Each driven wheel of a 3.6 kg cleaning robot needs a tread that grips tiles, wood and short carpet, and pulls the robot over 10 mm sills.

- The wheel is a PC-ABS moulding. Its rim is 58 mm in diameter and 17.5 mm wide, with a ridge round its middle 0.8 mm high and 2 mm wide at its top.
- The axle runs 34 mm above the floor.
- The housing's roof is 35.6 mm from the axle. Measured from the rim's middle, the nearest side walls are 10.4 mm inboard and 9.2 mm outboard.
- Each wheel carries up to 19 N, with a full water tank. Drive torque peaks at 0.7 N·m.
- The tyre may not creep on the rim or come off, and must not mark floors.
- Yearly need: 200,000.

A peak torque of 0.7 N·m is 21 N at the tread, so a loose rubber ring could creep. The tyre is therefore TPE injected over the finished wheel. It bonds to the rim, and the ridge keys it sideways.

The outside radius is 34 mm, as the axle's height asks, which leaves 1.6 mm under the roof. A band about 3 mm thick covers the rim's full 17.5 mm. On it stand two rows of 20 blocks, about 2 mm high. A block is 7.7 mm long at the tread with gaps of about 3 mm, so there are edges to bite on a sill.

The rows are staggered by half a pitch, so one row's blocks bridge the other's gaps and the wheel runs smoothly on hard floors. The mould parts between the rows, and each row draws out to its own side.

CAD program (build123d, mm):

```python
"""Tyre."""

import math
from build123d import *

DRAFT = 0.6
WHEEL_R = 34
TYRE_W = 17.5
RIM_R = 29
TREAD_BLOCKS = 20


def polar(radius, angle, centre=(0, 0)):
    return centre[0] + radius * math.cos(math.radians(angle)), centre[1] + radius * math.sin(math.radians(angle))


def facing_up(wire):
    face = Face(wire)
    return face if face.normal_at().Z > 0 else -face


def outline(*corners):
    """A polygon; a third number rounds that corner."""
    wire = Wire.make_polygon([c[:2] for c in corners])
    face = facing_up(wire)
    for x, y, *radius in corners:
        if radius and radius[0] > 0:
            face = face.fillet_2d(radius[0], [face.vertices().sort_by_distance((x, y, 0))[0]])
    return face


def disc(x, y, r):
    return Face(Wire.make_circle(r, Plane((x, y, 0))))


def prism(sketch, z0, z1, draft=None, on=Plane.XY):
    """The sketch extruded from z0 to z1. It narrows on its way by the draft (widens, if negative); up to 3 mm it needs none."""
    draft = (DRAFT if abs(z1 - z0) > 3 else 0) if draft is None else draft
    solids = []
    for face in [f for s in (sketch if isinstance(sketch, list) else [sketch]) for f in s.faces()]:
        solid = Solid.extrude(face.moved(Pos(0, 0, z0)), (0, 0, z1 - z0))
        if draft:
            walls = [f for f in solid.faces() if abs(f.normal_at().Z) < 0.5]
            solid = solid.draft(walls, Plane((0, 0, z0), z_dir=(0, 0, z1 - z0)), draft)
        solids.append(solid.moved(on.location))
    return solids


def lathe(*corners, at=(0, 0)):
    """A solid of revolution about an upright axis, from its (radius, z) outline."""
    return Solid.revolve(outline(*corners).moved(Plane.XZ.location), 360, Axis.Z).moved(Pos(*at, 0))


def rim_profile(half):
    """The rim's outer face, with the ridge that keys the tyre."""
    return [(RIM_R - 0.15, -half), (RIM_R, -1.5), (RIM_R + 0.8, -1), (RIM_R + 0.8, 1), (RIM_R, 1.5), (RIM_R - 0.15, half)]


half, step = TYRE_W / 2, 360 / TREAD_BLOCKS
block = (disc(0, 0, WHEEL_R) - disc(0, 0, RIM_R + 2)) & outline((0, 0), polar(40, -0.36 * step), polar(40, 0.36 * step))
with BuildPart() as tyre:
    add(lathe(*rim_profile(half), (WHEEL_R - 2.1, half), (WHEEL_R - 1.9, 0), (WHEEL_R - 2.1, -half)))
    for way, offset in ((1, 0), (-1, step / 2)):
        one = prism(block, 0, way * (half - 0.2))[0]
        add([one.moved(Rot(0, 0, offset + k * step)) for k in range(TREAD_BLOCKS)])

result = tyre.part
```
